A 30 L polyethylene spray tank has a 136 mm hole in its flat top, where the wall is 3 mm thick. In front, the flat ends 76 mm from the hole's centre and rounds down at a 12 mm radius. Design the raised mouth that is joined there for good and takes the cap; 2,000 are needed a year.

Above the tank's top, the cap's foam gasket seals at 22 mm, on a circle of about 150 mm. The cap's inside is 170 mm across. It has four inward lugs that reach to a radius of about 81 mm, and it opens by an eighth of a turn with a lead of 24 mm. When shut, the lugs pull up at a height of about 11 mm with 80 N in all. A strainer basket, 130.4 mm across, hangs inside by its 140 mm rim. Pesticide, sun and gloved hands are the daily conditions.

I choose HDPE because it welds to the polyethylene tank. The neck is a round ring, so it can be spun on and needs no seal or screws. A spigot, 3 mm deep, centres it in the hole. At 136 mm, like the hole, it would have no play to spin in, so its root is 135 mm across, which leaves 0.5 mm all round.

The ring is 160 mm outside and 132 mm inside. Moulded solid, that 14 mm thickness would sink as it cooled, so two walls, the inner about 3.5 mm thick and the outer 3 mm, stand under a common rim and reach down to the tank. With the hole where it is, though, the outer wall overhangs the tank's flat in front by up to 4 mm, and the gap under it grows to 0.7 mm, so it can't be trusted to weld there. I therefore ask the tank's designer to move the hole 5 mm back. The flat then ends 81 mm from the hole's centre, about 1 mm beyond the wall, and the neck needs no change. The cap moves back too, and still clears the tank's shoulder behind it by 3 mm.

Four separate helical ribs, 168 mm across, replace a full thread. The lugs pass between them, and an eighth of a turn moves the cap 3 mm. The ribs run out gently at both ends, so that two mould slides can leave them. The rim's outer edge has a 5 mm radius, which gives the gasket a smooth crest to press on.

The part in build123d (millimetres):

```python
"""Filler neck. A double-walled ring, spin-welded to the tank; a spigot centres it in the mouth. Its axis is Z, and the tank's top lies at z = 738."""

from math import radians, tan
from build123d import *

TANK_WALL = 3
TANK_ROUND = 12
TANK_PROW = [(26, -350, 678), (62, -324, 669), (122, -215, 640), (26, -350, 726), (62, -324, 726), (122, -215, 726), (124, -160, 726), (110, -160, 640)]
NECK_D = 160
NECK_TOP = 760
MOUTH_D = 132
SPIGOT_D = MOUTH_D + 3  # spins in the tank's 136 hole with 0.5 of play all round
NECK_FOOT = TANK_PROW[3][2] + TANK_ROUND
NECK_STARTS, NECK_LEAD, RIB_D, RIB_Z, RIB_FLANK = 4, 24, 168, 748.5, 15  # an interrupted thread: four helical ribs on the neck, and four lugs in the cap under them
RIB_H = 3.5
RIB_ANGLE = 45


def slope(angle):
    return tan(radians(angle))


def outline(corners, plane=Plane.XY):
    """A sketch through corners (u, v) or (u, v, radius)."""
    points = [c[:2] for c in corners]
    clockwise = sum(a[0] * b[1] - b[0] * a[1] for a, b in zip(points, points[1:] + points[:1])) < 0
    with BuildSketch(plane) as sketch:
        Polygon(*(points[::-1] if clockwise else points), align=None)
        for u, v, radius in (c for c in corners if len(c) == 3):
            fillet(sketch.vertices().sort_by_distance((u, v, 0))[0], radius)
    return sketch.sketch


def turned(profile, mode=Mode.ADD):
    """Revolves (radius, z) corners about Z."""
    revolve(outline(profile, Plane.XZ), Axis.Z, mode=mode)


def helical(sections):
    """A length of the filler's thread, through (angle, corners in radius and height)."""
    with BuildPart() as length:
        loft([outline([(r, z + NECK_LEAD * angle / 360) for r, z in corners], Plane.XZ.rotated((0, 0, angle))) for angle, corners in sections])
    return length.part


def flank_z(r):
    """Where the cap's lug bears under the middle of a rib."""
    return RIB_Z + (r - NECK_D / 2) * slope(RIB_FLANK)


def neck_ribs():
    """Each runs out into the neck at both ends, so that it leaves the mould."""
    def section(angle, r):
        lower = [(u, flank_z(u)) for u in (NECK_D / 2 - 1, r)]
        return angle, lower + [(u, 2 * RIB_Z + RIB_H - z) for u, z in lower[::-1]]

    with BuildPart() as rib:
        add(helical([section(angle, RIB_D / 2) for angle in range(-14, 15, 7)]))
        for way in (1, -1):
            add(helical([section(way * (14 + 4 * k), RIB_D / 2 - 2.2 * k) for k in range(3)]))
    return [Rot(Z=RIB_ANGLE + 360 * k / NECK_STARTS) * rib.part for k in range(NECK_STARTS)]


r, bore, roof = NECK_D / 2, MOUTH_D / 2, NECK_TOP - TANK_WALL
channel = [(bore + TANK_WALL + 0.5, NECK_FOOT), (bore + TANK_WALL + 0.9, roof, 1.5), (r - TANK_WALL - 0.2, roof, 1.5), (r - TANK_WALL + 0.2, NECK_FOOT)]
spigot = [(bore + 0.1, NECK_FOOT - TANK_WALL), (SPIGOT_D / 2 - 0.2, NECK_FOOT - TANK_WALL), (SPIGOT_D / 2, NECK_FOOT)]
with BuildPart() as neck:
    turned([(bore, NECK_FOOT), *spigot, *channel, (r, NECK_FOOT), (r, NECK_TOP, 5), (bore + 0.4, NECK_TOP, 1)])
    add(neck_ribs())

result = neck.part
```
